A carriage of 660 kg returns to its home position at 250 mm/s, and a shock absorber stops it. This part holds the absorber on the machine's base.

- It stands on a flat steel strip, 70 mm wide, which is welded to the base.
- The absorber's axis is level, above the strip's centre line and 62 mm above its top face.
- The absorber has an M25 × 1.5 thread along its 110 mm body, and a thin lock nut. At home, the mouth of the body is 9 mm from the carriage's face.
- The part must stay clear of that face, and within 50 mm of the strip's centre line on both sides.
- The absorber can take 130 J in 24 mm of stroke. The part must bear the force of that: 130 / 0.024 = 5.4 kN along the axis.
- Plastic dust settles on it.
- 60 are needed a year.

The force acts 62 mm above the strip, so the foot of the post is its weakest place. I flame-cut the post from 25 mm S235 plate, as wide as the strip, 70 mm. The moment is 5.4 kN × 62 mm = 335 N m, and the foot's section modulus is 70 × 25² / 6 = 7290 mm³. That gives 46 N/mm², far below the yield point of 225 that S235 has at this thickness. S235 also welds well to the strip.

The absorber screws straight into the post. The M25 × 1.5 thread runs through the whole 25 mm, more than 16 turns, so the absorber can be set lengthwise and then locked with its nut. No separate holder is needed.

The post is 90 mm high, which leaves 15.5 mm of steel above the thread. Its two upper corners are rounded to 10 mm. Cutting from plate, then drilling and tapping one hole, suits 60 pieces a year.

CAD program (build123d, mm):

```python
"""Damper post. y runs up from the strip's top face, x = 0 is the strip's centre line, and z = 0 is the side toward the carriage."""

from build123d import *

STRIP_W = 70
STOP_T = 25
STOP_H = 80
BUFFER_SCREW_Z = 62
DAMPER_THREAD = (25, 1.5)
DAMPER_POST_H = 90
CUT, LOW = Mode.SUBTRACT, (Align.CENTER, Align.CENTER, Align.MIN)
CENTRE = [(0, 0)]


def boss(d, z0, z1, at=CENTRE, on=Plane.XY, mode=Mode.ADD):
    with Locations(*[on.location * Pos(x, y, min(z0, z1)) for x, y in at]):
        Cylinder(d / 2, abs(z1 - z0), align=LOW, mode=mode)


def drill(d, z0, z1, at=CENTRE, on=Plane.XY):
    boss(d, z0, z1, at, on, CUT)


def outline(points, on=Plane.XY):
    """A face through (x, y) or (x, y, corner radius)."""
    with BuildSketch(on) as shape:
        Polygon(*[p[:2] for p in points], align=None)
        for x, y, r in (p for p in points if len(p) == 3):
            fillet(shape.vertices().sort_by_distance((x, y, 0))[0], r)
    return shape.sketch


def prism(points, z0, z1, on=Plane.XY, mode=Mode.ADD):
    extrude(outline(points, on.offset(z0)), z1 - z0, dir=on.z_dir, mode=mode)


def stop_outline(height=STOP_H):
    x = STRIP_W / 2
    return [(-x, 0), (x, 0), (x, height, 10), (-x, height, 10)]


with BuildPart() as post:
    prism(stop_outline(DAMPER_POST_H), -STOP_T, 0)
    drill(DAMPER_THREAD[0], -STOP_T, 0, [(0, BUFFER_SCREW_Z)])

result = post.part
```
